Design the small bevel gear that turns the drive axle of a cheap robot vacuum. All heights are from the point where the upright shaft's axis crosses the axle's.

Requirements:
- Mesh at 90° with an acetal bevel gear of 20 teeth, module 0.5, and turn it at 0.7 of the shaft's speed.
- Sit on a 2 mm steel shaft that begins at 3.3 mm, is knurled under the gear and has a 3.5 mm shoulder at 7.05 mm.
- Run against a plastic roof at 7.1 mm, which has a 3.6 mm hole for the shaft. The mesh pushes the gear up against it.
- Carry 12 N·mm whenever the robot's wheels slip at a wall, and about 70 N·mm for a few seconds if they jam.
- Turn at about 260 rpm, greased once for life.
- Cost very little at 200,000 a year.

The speed ratio asks for 0.7 × 20 = 14 teeth. I mould them in nylon 6, because nylon runs better against acetal than acetal on itself.

The teeth begin at 3.4 mm from the crossing point and run to 5.9 mm, into a disc 7.8 mm across that ties their thick ends together. In a jam, 70 N·mm at a mean radius of 3.1 mm is 23 N. On about 2.4 mm of face and a mean module of 0.44 that bends a tooth with roughly 70 MPa, close to what nylon stands briefly. Wheel slip gives only a sixth of that. The jam needs a test.

Behind the disc a 6 mm hub ends at 7.05 mm, flush with the shaft's shoulder and 0.05 mm under the roof. It takes the upward push as a plain thrust face. The bore is 1.92 mm, for a press fit on the shaft's knurl, which carries the torque, with a lead-in at the hub's end.

The part in build123d (millimetres):

```python
"""Bevel pinion."""

import math
from build123d import *

DRAFT = 0.8
TURRET_TOP_Z = 17.4
TURRET_WALL = 1.3
JOURNAL_D = 3.5
WHEEL_D = 18
AXLE_Z = WHEEL_D / 2
PRESS_BORE = 1.92
THRUST_GAP = 0.05  # between the hub's end and the roof; the mesh pushes the gear up against it
MODULE, PRESSURE_ANGLE, BACKLASH = 0.5, 20, 0.12
BEVEL_TEETH = 14
CROWN_TEETH = 20
BEVEL_TOE, BEVEL_BACK = 0.68, 0.9  # the bevel teeth begin at that share of their cone, and run on so far behind their pitch circle, into a disc
PINION_TOP_Z = TURRET_TOP_Z - TURRET_WALL - THRUST_GAP
UP = (Align.CENTER, Align.CENTER, Align.MIN)
CUT = Mode.SUBTRACT


def polar(r, angle):
    return r * math.cos(math.radians(angle)), r * math.sin(math.radians(angle))


def outline(*points, plane=Plane.XY, round_off=()):
    """A closed sketch through the points. A pair of points is an arc through the first to the second; round_off lists (corner, radius)."""
    edges, here = [], points[0]
    for step in (*points[1:], points[0]):
        if isinstance(step[0], tuple):
            edges.append(Edge.make_three_point_arc(here, *step))
            here = step[1]
        elif math.dist(here, step) > 1e-6:
            edges.append(Edge.make_line(here, step))
            here = step
    with BuildSketch(plane) as sketch:
        add(Face(Wire(edges)))
        for corner, radius in round_off:
            fillet(sketch.vertices().sort_by_distance((*corner, 0))[0], radius)
    return sketch.sketch


def post(d, z0, z1, at=((0, 0),), draft=DRAFT, mode=Mode.ADD):
    """Round posts or holes, d across at z0 and narrowing by the draft toward z1."""
    high = abs(z1 - z0)
    radii = (d / 2, d / 2 - high * math.tan(math.radians(draft)))
    with Locations(*[(x, y, min(z0, z1)) for x, y in at]):
        if draft:
            Cone(*radii[:: 1 if z1 > z0 else -1], high, align=UP, mode=mode)
        else:
            Cylinder(d / 2, high, align=UP, mode=mode)


def bore(d, z0, z1, at=((0, 0),), lead=0):
    """Plain holes from z0 to z1, with a lead-in at z0."""
    post(d, z0, z1, at, 0, CUT)
    if lead:
        post(d + 2 * lead, z0, z0 + math.copysign(1.5 * lead, z1 - z0), at, 45, CUT)


def flank(teeth):
    """Radius and half angle of an involute tooth at its root, its base circle, its pitch circle and its tip."""
    pitch, alpha = MODULE * teeth / 2, math.radians(PRESSURE_ANGLE)
    base, root = pitch * math.cos(alpha), pitch - 1.25 * MODULE

    def half(r):
        angle = math.acos(min(base / r, 1))
        return math.degrees((math.pi * MODULE - BACKLASH) / (4 * pitch) + math.tan(alpha) - alpha - math.tan(angle) + angle)

    return [(r, half(r)) for r in (root, max(base, root + 0.05), pitch, pitch + MODULE)]


def toothed(teeth, rows):
    """The outline of a wheel with a tooth on +x, from the four rows of its flank."""
    steps = []
    for k in range(teeth):
        rise, fall = ([polar(r, k * 360 / teeth + side * a) for r, a in rows] for side in (-1, 1))
        steps += [rise[0], rise[1], (rise[2], rise[3]), fall[3], (fall[2], fall[1]), fall[0]]
    return outline(*steps)


def bevel(teeth, mate):
    """Straight bevel teeth on a disc; their cone has its apex at the origin."""
    cone, heel = math.atan2(teeth, mate), MODULE * mate / 2
    pitch, back = MODULE * teeth / 2, MODULE * teeth / 2 / math.cos(cone)
    slopes = [((pitch + (r - back) * math.cos(cone)) / (heel - (r - back) * math.sin(cone)), a / math.cos(cone)) for r, a in flank(teeth / math.cos(cone))]
    rim, end = 2 * pitch + 1.6 * MODULE, heel + BEVEL_BACK
    loft([toothed(teeth, [(z * slope, a) for slope, a in slopes]).moved(Pos(0, 0, z)) for z in (BEVEL_TOE * heel, end)], ruled=True)
    post(rim, 0, end, draft=0, mode=Mode.INTERSECT)
    post(rim, end, end + 0.9, draft=0)


heel, end = MODULE * CROWN_TEETH / 2, PINION_TOP_Z - AXLE_Z
with BuildPart() as pinion:
    bevel(BEVEL_TEETH, CROWN_TEETH)
    post(JOURNAL_D + 2.5, heel + BEVEL_BACK, end, draft=0)
    bore(PRESS_BORE, end, 0, lead=0.25)

result = pinion.part
```
